- Carries the tyre of a robot vacuum's drive wheel, 70 mm across and 19.2 wide, and joins it to the axle.
- Datum: the wheel's middle plane, z toward the swing arm.
- Axle: steel, hexagon 5 mm across flats from z 2 to z −6, with an M3 thread in its end.
- The arm's bearing boss, 17 mm across, ends at z 2, as does the bearing's inner ring. This ring must not be preloaded. The arm's flat face lies at z 11, the well's wall at z −11.7.
- Load: 20 N of weight, 0.6 N m of torque, knocks from sills.
- Hair must find it hard to reach the bearing.
- The maker has no two-shot press.
- 600,000 are needed each year.

The bearing boss enters the wheel from one side, so the hub is a cup: a rim 60 mm across and 19.2 wide, with a 2 mm web at the far side. The rim reaches 7.6 mm over the boss and makes the way to the bearing long for hair.

ABS bonds with a soft thermoplastic tyre. The finished hub is laid into the tyre's mould, and a rib 1 mm high round the middle keeps the tyre from creeping sideways.

The hexagon socket is 7.7 mm deep and narrows by only 0.1° a side, from 5.0 mm across flats at z 2 to 4.97 at its floor; its core is polished lengthwise, so that the hub still slides off. With 0.5° a side, from 5.1 mm, the axle would be tight only in the last 2.3 mm. At 0.6 N m the corners there would see 600 / (6 × 2.3 × 1.44² / 3) = 63 MPa, more than ABS's yield of about 40, and the hub would work loose. As it is, the whole depth carries the torque, at 600 / (6 × 7.7 × 1.44² / 3) = 19 MPa, which ABS bears. A screw from the web's side clamps the socket's floor to the axle's end at z −6. The boss stops at z 1.7, 0.3 short of the inner ring, so the screw can't load the balls. Six spokes 1.3 mm thick tie boss, web and rim together.

The model, in FreeCAD:

```python
"""Wheel hub."""

import math
import FreeCAD as App
import Part
from FreeCAD import Vector

BEARING_FIT = 0.005  # k5
AXLE_SIZES = (6 + BEARING_FIT, 5, 8)
WHEEL_W = 20
WHEEL_X = 115.5
RIM_D = 60
HUB_SEAT, HUB_PLAY = 6, 0.3  # the screw clamps the hub to the axle's end, so far from the wheel's middle, and leaves the bearings free
CASE_X = 126.5


def hexagon(across_flats, z):
    radius = across_flats / 2 / math.cos(math.radians(30))
    corners = [Vector(radius * math.cos(math.radians(a)), radius * math.sin(math.radians(a)), z) for a in range(0, 360, 60)]
    return Part.makePolygon(corners + corners[:1])


def panel(width, height, z):
    x, y = width / 2, height / 2
    corners = [Vector(-x, -y, z), Vector(x, -y, z), Vector(x, y, z), Vector(-x, y, z)]
    return Part.makePolygon(corners + corners[:1])


def narrowing(depth, draft):
    """What a draft takes off each side over a depth."""
    return depth * math.tan(math.radians(draft))


def spun(corners):
    """The solid of a profile (radius, z) about an upright axis."""
    points = [Vector(r, 0, z) for r, z in corners]
    return Part.Face(Part.makePolygon(points + points[:1])).revolve(Vector(0, 0, 0), Vector(0, 0, 1), 360)


AXLE_BEARING, WHEEL_MIDDLE = -9, WHEEL_X - CASE_X  # both from the arm's flat face; the bearings are two 686, 6 x 13 x 5


def wheel_rim():
    half, radius = WHEEL_W / 2 - 0.4, RIM_D / 2
    return spun([(0, -half), (radius - 0.2, -half), (radius, -1), (radius + 1, -0.9), (radius + 1, 0.9), (radius, 1), (radius - 0.2, half), (0, half)])


def make_wheel_hub():
    half, web = WHEEL_W / 2 - 0.4, -WHEEL_W / 2 + 2.4

    radius = RIM_D / 2 - 2
    pocket = Part.makeCone(radius - narrowing(half - web, 1), radius, half - web, Vector(0, 0, web))
    pocket = pocket.makeFillet(1, [e for e in pocket.Edges if abs(e.CenterOfMass.z - web) < 1e-4])
    hub = wheel_rim().cut(pocket)

    inset = 2 * narrowing(-web, 1)
    rib = Part.makeLoft([panel(RIM_D - 4, 1.3, web), panel(RIM_D - 4 - inset, 1.3 - inset, 0)], True, True)
    ribs = [rib.rotated(Vector(0, 0, 0), Vector(0, 0, 1), angle) for angle in (0, 60, 120)]

    boss = Part.makeCone(5, 5 - narrowing(0.5 - web, 1), 0.5 - web, Vector(0, 0, web))
    boss_end = AXLE_BEARING - WHEEL_MIDDLE - HUB_PLAY  # ends short of the inner ring
    collar = Part.makeCylinder(8.2 / 2, boss_end - 0.5, Vector(0, 0, 0.5))
    hub = hub.multiFuse(ribs + [boss, collar]).removeSplitter()

    top = AXLE_BEARING - WHEEL_MIDDLE
    inset = 2 * narrowing(top + HUB_SEAT, 0.1)  # hardly narrows, so its whole depth carries the torque
    socket = Part.makeLoft([hexagon(AXLE_SIZES[1] - inset, -HUB_SEAT), hexagon(AXLE_SIZES[1], top)], True, True)
    hub = hub.cut(socket)
    hub = hub.cut(Part.makeCylinder(6.2 / 2, web + half, Vector(0, 0, -half)))
    hub = hub.cut(Part.makeCylinder(3.3 / 2, half, Vector(0, 0, -half)))
    return hub.removeSplitter()


result = make_wheel_hub()
Part.show(result)
```
